The tilting base of a robot's grabber carries two arms and the yoke that closes them. Datum: the middle of its hinge.

- Hinge: an M2.5 screw across, between lugs 15.4 mm apart.
- Down, it rests on a wall 22 mm wide, 22 ahead and 9 up. At 67° it must stop on a bar 5 to 7 mm behind and 5.1 below.
- Arms: M2.5 pivots 22 mm left and right, 17 ahead; undersides 16 up. Under each, a 4.4 mm stud, 2.4 long, sweeps 45° rearward at 10.4 mm radius, from 7.7° ahead of the line between the pivots. It must stop the arm when open.
- Yoke: slides 12.1 mm rearward, underside 25.1 up, with a 2.2 mm keel 13 deep and a shoe 2.3 deep. With the arms open, the keel's deep part lies 17.7 to 22.2 ahead.
- Two rubber bands, 2.7 N each, hook on 19 mm out, 24 ahead, 13.3 up.
- Load: 150 g, 83 mm ahead.
- One a year.

Everything that the arms and the yoke need is held in one PLA print, so its positions don't depend on joints. A 3.6 mm plate carries the arms, and a deeper web, 8.4 mm wide, runs from pivot to pivot and holds the pivot nuts.

Two cheeks, 2.2 mm thick, go down to the hinge with 0.2 mm of play at each lug. Their heels meet the bar at 67°. An apron in front rests on the wall.

The studs run in curved grooves 4.8 mm wide, whose front ends stop the open arms. Frontal blows on an open claw therefore end in this piece. The keel has a 2.5 mm slot between 2 mm walls, which rise behind the arms to just under the shoe and keep the yoke from tipping. Headed pegs hold the bands.

It is printed upright on support, so that the arms' seat and the grooves come out clean. The hinge is drilled in line.

The part in build123d (millimetres):

```python
"""Mount."""

from math import atan2, cos, degrees, hypot, radians, sin
from build123d import *

PLAY = 0.2
LEAD_IN = 0.3
M25_RUN = 2.8
M25_NUT = 5
NUT_GRIP = 0.05  # their pockets are this much narrower
TYRE_D = 30
AXLE_Z = TYRE_D / 2
REST_Z = 24
REST_X = 11
PIVOT_X, PIVOT_Y, ARM_Z = 22, -17, 40
ARM_T = 9
PIN_X = -16.2
PIN_Y = -2.2
STUD_R, STUD_D, STUD_H = 10.4, 4.4, 2.4  # the stud under the arm stops it when open, and takes blows on the claw
GRAB = 45
ARM_ROOT, ARM_ELBOW = (0, -4.3), (44, -27.5)
ARM = [(-20.4, -6.4, 4.1), (-9, -6.2, 20), (*ARM_ROOT, 6), (*ARM_ELBOW, 4), (46, -31.5, 0), (52, -39, 0), (53.6, -39, 0),
       (54.5, -33, 8), (52, -23.3, 9), (27.5, -11, 40), (1.5, 5, 6), (-8, 3.2, 15), (-20.4, 1.9, 4.1)]
PIN_R, PIN_LEAD = hypot(PIN_X, PIN_Y), degrees(atan2(-PIN_Y, -PIN_X))
STROKE = PIN_R * sin(radians(GRAB - PIN_LEAD)) - PIN_Y
YOKE_Y, YOKE_Z = PIVOT_Y + PIN_Y, ARM_Z + PLAY / 2
YOKE_D = 10.4
SHOE_DROP = 2.3  # the yoke's shoe slides on the guide
KEEL_W, KEEL_PLAY = 2.2, 0.15
KEEL = [(-3, 0), (-3, -13), (1.5, -13), (7, -6), (14, -6), (14, -SHOE_DROP), (YOKE_D / 2, -SHOE_DROP), (YOKE_D / 2, 0)]  # y, z
LIFT_STOP = 67
MOUNT_TOP, MOUNT_T = ARM_Z - ARM_T - PLAY / 2 - AXLE_Z, 3.6
MOUNT_FRONT, MOUNT_BACK, MOUNT_BOSS_D, MOUNT_NOSE_D, MOUNT_NOSE_Y = -24, -8, 9, 8.4, -22
APRON_T, APRON_FLARE, PIVOT_BOSS_D, NUT_SEAT = 3, 1, 8.4, 2
CHEEK_X = 7.5
CHEEK_T = 2.2
HINGE_R = 4
HEEL_DROP = 5.1
HEEL_FROM = 3
HEEL_TO = 7
PIVOT_NUT_Z = 12.6
GUIDE_EYE_D, GUIDE_EYE_DEPTH = 4.6, 2.5
GUIDE_WALL, GUIDE_FRONT, GUIDE_BACK, GUIDE_HEEL_Y, GUIDE_CHIN_Z = 2, -10.5, 3, -4, 20.5  # the guide rises to the yoke behind the arms
PEG_D, PEG_HEAD_D, PEG_HEAD_T, PEG_NECK = 2.6, 4, 0.9, 1.6
UPPER_PEG = (19, -24, 28.3)
SIDES = (-1, 1)
UP = (Align.CENTER, Align.CENTER, Align.MIN)
DOWN = (Align.CENTER, Align.CENTER, Align.MAX)


def polar(radius, angle):
    return radius * cos(radians(angle)), radius * sin(radians(angle))


def turned(point, angle):
    return tuple(Vector(*point).rotate(Axis.Z, angle))[:2]


def rounded(corners):
    """A polygon whose corners (x, y, radius) are rounded."""
    with BuildSketch() as sketch:
        with BuildLine():
            Polyline([c[:2] for c in corners], close=True)
        make_face()
        for x, y, radius in corners:
            if radius:
                fillet(sketch.vertices().sort_by_distance((x, y, 0))[0], radius)
    return sketch.sketch


def both_halves(corners):
    return corners + [(-x, y, radius) for x, y, radius in reversed(corners)]


def peg(length):
    """A peg for a rubber band, with a head. The band lies at its origin."""
    neck_y = -PEG_NECK / 2
    with BuildPart() as part:
        with BuildSketch(Plane.XY):
            Polygon((0, length), (0, neck_y - 2 * PEG_HEAD_T), (PEG_D / 2, neck_y - 2 * PEG_HEAD_T), (PEG_HEAD_D / 2, neck_y - 1.5 * PEG_HEAD_T),
                    (PEG_HEAD_D / 2, neck_y - PEG_HEAD_T / 2), (PEG_D / 2, neck_y), (PEG_D / 2, length), align=None)
        revolve(axis=Axis.Y)
    return part.part


def lead_in(diameter):
    """A cone that breaks the mouth of a hole at z = 0."""
    return Solid.make_cone(diameter / 2, diameter / 2 + LEAD_IN, LEAD_IN, Plane.XY.offset(-LEAD_IN))


rest, boss_r, slot_w = REST_Z - AXLE_Z, MOUNT_BOSS_D / 2, KEEL_W + 2 * KEEL_PLAY
guide_x, guide_top, web_z = slot_w / 2 + GUIDE_WALL, YOKE_Z - SHOE_DROP - KEEL_PLAY - AXLE_Z, PIVOT_NUT_Z - NUT_SEAT
heel = [turned((y, -HEEL_DROP), LIFT_STOP) for y in (HEEL_FROM, HEEL_TO)]
pivots = [(s * PIVOT_X, PIVOT_Y, MOUNT_TOP) for s in SIDES]
with BuildPart() as mount:
    # Plate with the two pivot bosses, and a web under it from boss to boss
    with BuildSketch(Plane.XY.offset(MOUNT_TOP)):
        add(rounded(both_halves([(REST_X + 2, MOUNT_FRONT, 10), (PIVOT_X + boss_r, PIVOT_Y - boss_r + 0.5, 4), (PIVOT_X + boss_r, PIVOT_Y + boss_r, 4),
                                 (CHEEK_X, PIVOT_Y + boss_r, 3), (CHEEK_X, MOUNT_BACK, 0), (guide_x, GUIDE_HEEL_Y, 0)])))
    extrude(amount=MOUNT_T, dir=(0, 0, -1))
    with BuildSketch(Plane.XY.offset(MOUNT_TOP)):
        with Locations((0, PIVOT_Y)):
            SlotCenterToCenter(2 * PIVOT_X, PIVOT_BOSS_D)
    extrude(amount=web_z - MOUNT_TOP)
    # Apron that rests on the chassis, and its round nose
    with BuildSketch(Plane.XZ.offset(-MOUNT_FRONT)):
        Polygon((-REST_X - APRON_FLARE, MOUNT_TOP), (APRON_FLARE - REST_X, rest), (REST_X - APRON_FLARE, rest), (REST_X + APRON_FLARE, MOUNT_TOP), align=None)
    extrude(amount=-APRON_T)
    with Locations((0, MOUNT_NOSE_Y, MOUNT_TOP)):
        Cylinder(MOUNT_NOSE_D / 2, MOUNT_TOP - rest, align=DOWN)
    # Guide of the yoke's keel, relieved where the arms' ends sweep by
    with BuildSketch(Plane.YZ):
        Polygon((MOUNT_NOSE_Y, rest), (GUIDE_HEEL_Y, rest), (GUIDE_BACK, GUIDE_CHIN_Z), (GUIDE_BACK, guide_top), (GUIDE_FRONT, guide_top),
                (GUIDE_FRONT, MOUNT_TOP), (MOUNT_NOSE_Y, MOUNT_TOP), align=None)
    extrude(amount=guide_x, both=True)
    with Locations(pivots):
        Cylinder(PIN_R - ARM[0][0] + PIN_X + LEAD_IN, ARM_T, align=UP, mode=Mode.SUBTRACT)
    # Its slot passes the keel over the whole stroke
    with BuildSketch(Plane.YZ):
        with Locations((YOKE_Y, YOKE_Z - AXLE_Z - LEAD_IN)):
            Polygon(*[(y - LEAD_IN, z) for y, z in KEEL[:2]], *[(y + STROKE + LEAD_IN, z) for y, z in KEEL[2:6]], align=None)
    extrude(amount=slot_w / 2, both=True, mode=Mode.SUBTRACT)
    with Locations((0, MOUNT_NOSE_Y, MOUNT_TOP)):
        Hole(GUIDE_EYE_D / 2, GUIDE_EYE_DEPTH)
    # Cheeks down to the hinge, each with a heel as the upper stop
    with BuildSketch(Plane.YZ.offset(CHEEK_X)):
        Circle(HINGE_R)
        Polygon((MOUNT_BACK, MOUNT_TOP), (PIVOT_Y, MOUNT_TOP), (PIVOT_Y, web_z), polar(HINGE_R, 225), polar(HINGE_R, 320), *heel, align=None)
        Circle(M25_RUN / 2, mode=Mode.SUBTRACT)
    cheek = extrude(amount=CHEEK_T, dir=(-1, 0, 0))
    mirror(cheek, Plane.YZ)
    with Locations([(s * UPPER_PEG[0], UPPER_PEG[1], UPPER_PEG[2] - AXLE_Z) for s in SIDES]):
        add(peg(PIVOT_Y - boss_r + 0.6 - UPPER_PEG[1]))
    # Grooves for the arms' studs, whose front ends are the stops of the open claws
    with BuildSketch(Plane.XY.offset(MOUNT_TOP)):
        with BuildLine(mode=Mode.PRIVATE) as track:
            CenterArc((PIVOT_X, PIVOT_Y), STUD_R, 180 + PIN_LEAD - degrees(PLAY / STUD_R), -GRAB)
        SlotArc(track.line.edge(), STUD_D + 2 * PLAY)
        mirror(about=Plane.YZ)
    extrude(amount=STUD_H + PLAY, dir=(0, 0, -1), mode=Mode.SUBTRACT)
    with Locations(pivots):
        Hole(M25_RUN / 2)
        add(lead_in(M25_RUN), mode=Mode.SUBTRACT)
    with BuildSketch(Plane.XY.offset(PIVOT_NUT_Z)):
        with Locations([(s * PIVOT_X, PIVOT_Y) for s in SIDES]):
            RegularPolygon((M25_NUT - NUT_GRIP) / 2, 6, major_radius=False)
    extrude(amount=-MOUNT_T, mode=Mode.SUBTRACT)
    with Locations([Pos(s * PIVOT_X, PIVOT_Y, web_z) * Rot(180, 0, 0) for s in SIDES]):
        add(lead_in(M25_NUT + LEAD_IN), mode=Mode.SUBTRACT)

result = mount.part
```
